- Ties the two thin plastic skins of a drone's outer wing together, so that they don't bulge between the spars.
- Datum: leading edge at the panel's root; x aft, y outboard.
- It runs straight from a rib's face at y = 71.5, x = 179, to a tip block's face at y = 928, x = 157.
- The skins' inner faces are 34 mm apart at the inner end and 24 mm at the outer, tapering evenly.
- It crosses three 3 mm ribs at y = 334, 600 and 780. Their slots for it are open below, to half depth.
- The skins are glued on last.
- It supports a strip of skin up to 69 mm wide, at 870 Pa; the widest lies between the ribs at y = 334 and 600, where no other web stands behind it.
- 300 a year, as light as possible.

The load is tiny: 870 Pa on a 69 mm strip makes 10 kPa on a 6 mm edge. Rigid foam carries that at a fraction of plywood's weight, and 6 mm is thick enough to handle and to glue.

The web is one piece about 857 mm long, cut by laser from flat sheet. It tapers from 34 to 24 mm with the wing. Where the skins are closest, each edge is cut 0.2 mm too tall, so the foam crushes slightly and touches along its whole length even if the skins vary.

Three slots open at the top to half depth, so the web pushes up into the ribs' slots from below. They are 3.6 mm wide for 3 mm ribs, because the web crosses at a slight angle and foam shouldn't be forced.

The part in FreeCAD (millimetres):

```python
"""Panel middle web, drawn flat: x runs outboard along the web from the panel's root, y up from the wing's chord, z aft from the web's middle plane."""

import math
import FreeCAD as App
import Part
from FreeCAD import Vector

SKIN = 1.1
WEB = 6
CRUSH = 0.2
PLAY = 0.1
LOOSE = 0.3
PLY = 3
EDGE = 1.3  # half the thickness of a trailing edge
ROOT_CHORD, TIP_CHORD, THICK, CAMBER = 347, 240, 0.12, 0.04  # NACA 4412
PANEL = 953
TIP_SWEEP = 32
TIP_BLOCK = 928
PANEL_RIBS = (PLY / 2, 70, 334, 600, 780)
PANEL_WEBS = dict(middle=(0.52, 1, None))  # share of the chord, from a rib to a rib or the tip


def cos(a):
    return math.cos(math.radians(a))


def tan(a):
    return math.tan(math.radians(a))


def foil(chord, thick, camber=0, wall=0, count=20):
    """Points round a NACA four-digit section, from the trailing edge along the underside; wall moves them inward."""
    end = 1 - wall / chord

    def point(u):
        s = end * (1 - math.cos(u * math.pi / 2))
        half = 5 * thick * chord * (0.2969 * s**0.5 - 0.126 * s - 0.3516 * s**2 + 0.2843 * s**3 - 0.1036 * s**4) + EDGE * s
        arch = camber * chord * (1 - ((s - 0.4) / (0.4 if s < 0.4 else 0.6)) ** 2)
        return Vector(s * chord, arch + math.copysign(half, u), 0)

    points = []
    for k in range(-count, count + 1):
        along = point(k / count + 1e-4) - point(k / count - 1e-4)
        along.normalize()
        inside = point(k / count) + Vector(along.y, -along.x, 0) * wall
        points.append((inside.x, inside.y))
    return points


def panel_foil(y, wall=0, **more):
    chord = ROOT_CHORD + (TIP_CHORD - ROOT_CHORD) * y / PANEL
    return [(x + TIP_SWEEP * y / PANEL, z) for x, z in foil(chord, THICK, CAMBER, wall, **more)]


def heights(section, y, *xs, wall=0):
    """The lower and the upper surface, where they are closest among the places xs."""
    points = section(y, wall, count=100)

    def at(x, run):
        return next(a[1] + (b[1] - a[1]) * (x - a[0]) / (b[0] - a[0]) for a, b in zip(run, run[1:]) if b[0] >= x)

    return max(at(x, points[100::-1]) for x in xs), min(at(x, points[100:]) for x in xs)


def patch(x0, x1, y0, y1, thickness):
    """A rectangular block by its edges, about the middle plane."""
    return Part.makeBox(x1 - x0, y1 - y0, thickness, Vector(x0, y0, -thickness / 2))


def plate(points, thickness, less=()):
    """A flat piece about its middle plane: an outline with its openings."""
    corners = [Vector(x, y, -thickness / 2) for x, y in points]
    piece = Part.Face(Part.makePolygon(corners + corners[:1])).extrude(Vector(0, 0, thickness))
    for opening in less:
        piece = piece.cut(opening)
    return piece


def web_x(share, y):
    """Where a line at a share of the panel's chord crosses the station y."""
    return TIP_SWEEP * y / PANEL + share * (ROOT_CHORD + (TIP_CHORD - ROOT_CHORD) * y / PANEL)


def web_span(name):
    _, first, last = PANEL_WEBS[name]
    return PANEL_RIBS[first] + PLY / 2, PANEL_RIBS[last] - PLY / 2 if last else TIP_BLOCK


def web_depth(name, y):
    x = web_x(PANEL_WEBS[name][0], y)
    return heights(panel_foil, y, x - WEB / 2, x + WEB / 2, wall=SKIN - CRUSH)


def web_sweep(name):
    share = PANEL_WEBS[name][0]
    return math.degrees(math.atan2(web_x(share, PANEL) - web_x(share, 0), PANEL))


name = "middle"

(start, end), slant, stretch = web_span(name), WEB / 2 * abs(tan(web_sweep(name))), 1 / cos(web_sweep(name))
(low0, top0), (low1, top1) = web_depth(name, start), web_depth(name, end)
a, b = start * stretch + slant, end * stretch - slant
slots = [patch(y * stretch - PLY / 2 - LOOSE, y * stretch + PLY / 2 + LOOSE, sum(web_depth(name, y)) / 2 - PLAY, 50, WEB) for y in PANEL_RIBS if start < y < end]

result = plate(((a, low0), (b, low1), (b, top1), (a, top0)), WEB, less=slots)
Part.show(result)
```
